Design the removable upper shell of a drone's hull. It keeps rain (IP54) off the electronics and carries the satellite antenna. Datum: hull centre at the seam, nose toward −y, mm.

- Seam: the lower shell is 248 × 256, with corner facets 144 from the centre and 11 mm radii. A sealing cord lies in the middle of its 4.6 mm rim.
- Arms leave through the facets at seam height, in rubber collars of 37 diameter. Each has a 41 flange that bears on the hull's outside, 144.5 from the centre.
- The frame plate's top is at 21. It has M3 threads at radius 104 on the 45° lines and a 7 mm hole at (40, 91).
- Bolt heads on the plate reach up to 25.
- Antenna mast at (0, 98): an 8 mm threaded stud, 10 long, under a 16 mm flange with a flat 6.5 from its axis on the nose side. It holds the compass, so its heading must repeat after every removal.

Fifty a year.

At fifty a year a mould this size would not pay, so the canopy is printed in PA12 powder. White paint seals the surface. The wall is 1.8 mm, thickened to a rim at the seam that presses evenly on the cord. Near the nose an upright step joins each cheek to the middle panel, 64 mm off the centre line. Its inner face lies a full wall further out, at 65.8 mm; at 64.9 mm the step would be only 0.9 mm thick over a strip some 30 mm long and up to 3 mm high. Half-round seats of 37 mm close on the arm collars.

Four 11 mm posts stand on the frame plate, so the M3 screws clamp solid nylon and don't bend the shell. Their heads are sunk in the top, on sealing washers.

The compass heading is fixed in two steps. A 6 mm peg enters the plate's off-centre hole, so the canopy fits one way only. A small rib on the canopy meets the flat of the mast's flange. Under the mast the wall grows to 4 mm, on a pad that tapers out to 44 mm across, with a recess for an O-ring.

The top is 40 mm above the seam, and its middle panel lies 5 mm lower.

The model, in CadQuery:

```python
"""Canopy."""

import math
import cadquery as cq

COLLAR_D = 37
COLLAR_FLANGE = 41
COLLAR_L = 5
PLATE_T, PLATE_Z = 2, 19
CANOPY = [(0, 124, 128, 144, 11), (11, 123, 128, 144, 11), (22, 120, 126, 142, 11), (30, 112, 121, 135, 11), (36, 95, 114, 126, 9), (40, 70, 106, 117, 7)]
SHELL_W, SHELL_L, FACET_R, SHELL_CORNER = CANOPY[0][1:]
SHELL_WALL, RIM_W, RIM_H = 1.8, 4.6, 3
CHANNEL_W, CHANNEL_RAMP, CHANNEL_Z, CHANNEL_RISE = 53, 11, 35, 7  # the sunk panel between the two cheeks
CHANNEL = [(-132, 0), (-119, 24), (-60, CHANNEL_Z), (114, CHANNEL_Z), (132, 6)]
CANOPY_SCREW_R, CANOPY_POST, CANOPY_SEAT = 104, 11, 37  # a screw over each arm, sunk in the cheek, with a white head
CANOPY_KEY, KEY_PEG = (40, 91), (6, 8)  # a peg through the top plate lets the canopy, with its compass, sit one way only
SEAL_WASHER = (3.2, 7, 0.5)  # nylon, under the screws of the shells
MAST_Y = 98
FOOT_D = 8
MAST_PAD = (44, 4)  # the canopy is thickened under the foot
FOOT_FLAT = 6.5
MAST_RIB = (10, 2, 1.5)
CLEAR = {3: 3.4, 4: 4.5}


def polar(r, angle):
    return r * math.cos(math.radians(angle)), r * math.sin(math.radians(angle))


ARM_ANGLES = (45, 135, 225, 315)
CANOPY_SCREWS = [polar(CANOPY_SCREW_R, a) for a in ARM_ANGLES]


def spun(*points):
    """A solid of revolution about z, from (radius, z) corners."""
    return cq.Workplane("XZ").polyline(points).close().revolve(360, (0, 0, 0), (0, 1, 0))


def screw_rods(d, bottom, top):
    """An upright rod at each screw of the canopy."""
    return cq.Workplane("XY", origin=(0, 0, bottom)).pushPoints(CANOPY_SCREWS).circle(d / 2).extrude(top - bottom)


def at_arms(body):
    """Copies of a body on the x axis, one turned to each arm."""
    return [body.rotate((0, 0, 0), (0, 0, 1), a) for a in ARM_ANGLES]


def octagon(w, l, facet, r):
    """The body's plan: a rectangle with a facet square to each arm."""
    reach = facet * math.sqrt(2)
    points = [(w, reach - w), (reach - l, l), (l - reach, l), (-w, reach - w), (-w, w - reach), (l - reach, -l), (reach - l, -l), (w, w - reach)]
    plan = cq.Wire.makePolygon([cq.Vector(*p) for p in points], close=True)
    return plan.fillet2D(r, plan.Vertices())


def shell_rows(rows, wall):
    """The sections of a shell, or of the room inside it."""
    tall = max(abs(row[0]) for row in rows)
    return [octagon(w - wall, l - wall, facet - wall, r - wall).moved(cq.Location(cq.Vector(0, 0, z * (1 - wall / tall)))) for z, w, l, facet, r in rows]


def channel(wall):
    """What the sunk panel takes from the canopy, with a ramp up to each cheek."""
    outward, sections = [cq.Vector(a[1] - b[1], b[0] - a[0]).normalized() for a, b in zip(CHANNEL, CHANNEL[1:])], []
    for x, rise in ((-CHANNEL_W - CHANNEL_RAMP, CHANNEL_RISE), (-CHANNEL_W, 0), (CHANNEL_W, 0), (CHANNEL_W + CHANNEL_RAMP, CHANNEL_RISE)):
        floor = [cq.Vector(*p) + (a + b) * ((rise - wall) / (1 + a.dot(b))) for p, a, b in zip(CHANNEL, [outward[0], *outward], [*outward, outward[-1]])]
        offset = x + math.copysign(wall if rise else wall / 2, x)  # a full wall at the cheek's upright step
        section = cq.Workplane("YZ", origin=(offset, 0, 0)).moveTo(floor[0].x, floor[0].y)
        for a, b, c, radius in zip(floor, floor[1:], floor[2:], (10, 200, 12)):
            before, after = (b - a).normalized(), (c - b).normalized()
            setback = radius * math.tan(before.getAngle(after) / 2)
            start, end = b - before * setback, b + after * setback
            section = section.lineTo(start.x, start.y).tangentArcPoint((end.x, end.y), relative=False)
        section = section.lineTo(floor[-1].x, floor[-1].y).lineTo(floor[-1].x, 60).lineTo(floor[0].x, 60).close()
        sections.append(section.val())
    return cq.Workplane(obj=cq.Solid.makeLoft(sections, True))


def canopy_form(wall):
    return cq.Workplane(obj=cq.Solid.makeLoft(shell_rows(CANOPY, wall))).cut(channel(wall))


def seam(inset):
    return octagon(SHELL_W - inset, SHELL_L - inset, FACET_R - inset, SHELL_CORNER - inset)


def rim():
    """The thick edge at the seam, and half a seat for each arm collar."""
    edge = cq.Workplane(obj=cq.Solid.extrudeLinear(seam(0.6), [seam(RIM_W)], cq.Vector(0, 0, RIM_H)))
    r = COLLAR_FLANGE / 2 + 0.5
    seat = (
        cq.Workplane("YZ", origin=(FACET_R - COLLAR_L, 0, 0))
        .moveTo(r, 0)
        .threePointArc((0, r), (-r, 0))
        .close()
        .extrude(COLLAR_L + 0.5)
    )
    return [edge, *at_arms(seat)]


def collar_seats():
    return at_arms(cq.Workplane("YZ", origin=(FACET_R - COLLAR_L - 3, 0, 0)).circle(COLLAR_D / 2).extrude(COLLAR_L + 5))


PEG_L = CHANNEL_Z - SHELL_WALL / 2 - PLATE_Z - PLATE_T + KEY_PEG[1]

posts = screw_rods(CANOPY_POST, PLATE_Z + PLATE_T, CANOPY[-1][0])  # they stand on the top plate
pad = spun((0, -MAST_PAD[1]), (MAST_PAD[0] / 4, -MAST_PAD[1]), (MAST_PAD[0] / 2, -SHELL_WALL - 0.4), (MAST_PAD[0] / 2, 0), (0, 0)).translate((0, MAST_Y, CHANNEL_Z))
peg = spun((0, 0), (KEY_PEG[0] / 2 - 1, 0), (KEY_PEG[0] / 2, 1), (KEY_PEG[0] / 2, PEG_L), (0, PEG_L)).translate((*CANOPY_KEY, PLATE_Z + PLATE_T - KEY_PEG[1]))
rib = cq.Workplane("XY").box(*MAST_RIB, centered=(True, False, False)).translate((0, MAST_Y - FOOT_FLAT - 0.1 - MAST_RIB[1], CHANNEL_Z))

canopy = canopy_form(0).cut(canopy_form(SHELL_WALL).cut(posts).cut(pad))
for piece in rim():
    canopy = canopy.union(piece)
for seat in collar_seats():
    canopy = canopy.cut(seat)
canopy = (
    canopy.cut(screw_rods(CLEAR[3], PLATE_Z, CANOPY_SEAT))
    .cut(screw_rods(SEAL_WASHER[1] + 0.5, CANOPY_SEAT, CANOPY[-1][0] + 1))
    .union(peg)
    .union(rib)
    .copyWorkplane(cq.Workplane("XY", origin=(0, MAST_Y, CHANNEL_Z)))
    .cboreHole(FOOT_D + 0.4, FOOT_D + 4, 1.15, MAST_PAD[1] + 1)  # seat of an O-ring 8 x 1.5
)

result = canopy
```
